In the mains choke of an induction heater, 24 turns of copper strip carry 32 A at 230 V round the middle limb of a laminated steel core, and need a sleeve that bears them while they are wound and insulates them from the steel. The limb measures 32 x 36 mm; the window on each side of it is 16 mm wide and 48 long, and the winding takes up 42 mm of that length and 10 mm of the width. The core is pushed into the finished coil, which is varnished and runs warm; 1,000 chokes are made a year.

Insulating paper, wound and glued on a square mandrel, makes a stiff tube that needs no mould and soaks up the varnish.

The opening of 32.2 x 36.2 mm leaves 0.1 mm a side, so the core slides in with little play. The wall is 1.9 mm, thick enough to keep its shape under the strip. Together with the 10 mm winding it reaches 12 mm from the limb and leaves 4 mm of air to the outer one.

At 47.5 mm, give or take 0.3, the tube all but fills the window's length. With the winding in its middle, it stands out 2.6 mm or more at each end, which keeps the copper that far from the steel across the window's ends. A tube as short as the winding would let the end turns slip against the core.

The tube needs that play of 0.2 mm or more, because a separate yoke closes the window once the core is in the coil. A tube of the full 48 mm would have none, and one cut only 0.2 mm too long would hold the yoke off the outer limbs. The core's air gap of 2 mm would then grow to 2.4 mm in all, and the choke would lose a sixth of its inductance.

The outer corners are rounded to 2.2 mm, because strip bent over a sharp edge would crack its enamel.

The part in OpenSCAD (millimetres):

```openscad
// Choke former.

$fn = 96;

CHOKE_TONGUE = 32;
CHOKE_STACK = 36;
CHOKE_LIMB = CHOKE_TONGUE / 2;
CHOKE_END_PLAY = 0.5;  // in the window's length, so that the yoke closes on the outer limbs

module tongue_outline(build) {
    r = build + 0.2;
    offset(r = r)
        square([CHOKE_TONGUE + 2 * build - 2 * r,
                CHOKE_STACK + 2 * build - 2 * r], center = true);
}

module round_the_tongue(inner, outer, length) {
    linear_extrude(height = length)
        difference() {
            tongue_outline(outer);
            tongue_outline(inner);
        }
}

translate([0, CHOKE_LIMB + CHOKE_END_PLAY / 2, 0])
    rotate([-90, 0, 0])
        round_the_tongue(0.1, 2, 3 * CHOKE_LIMB - CHOKE_END_PLAY);
```
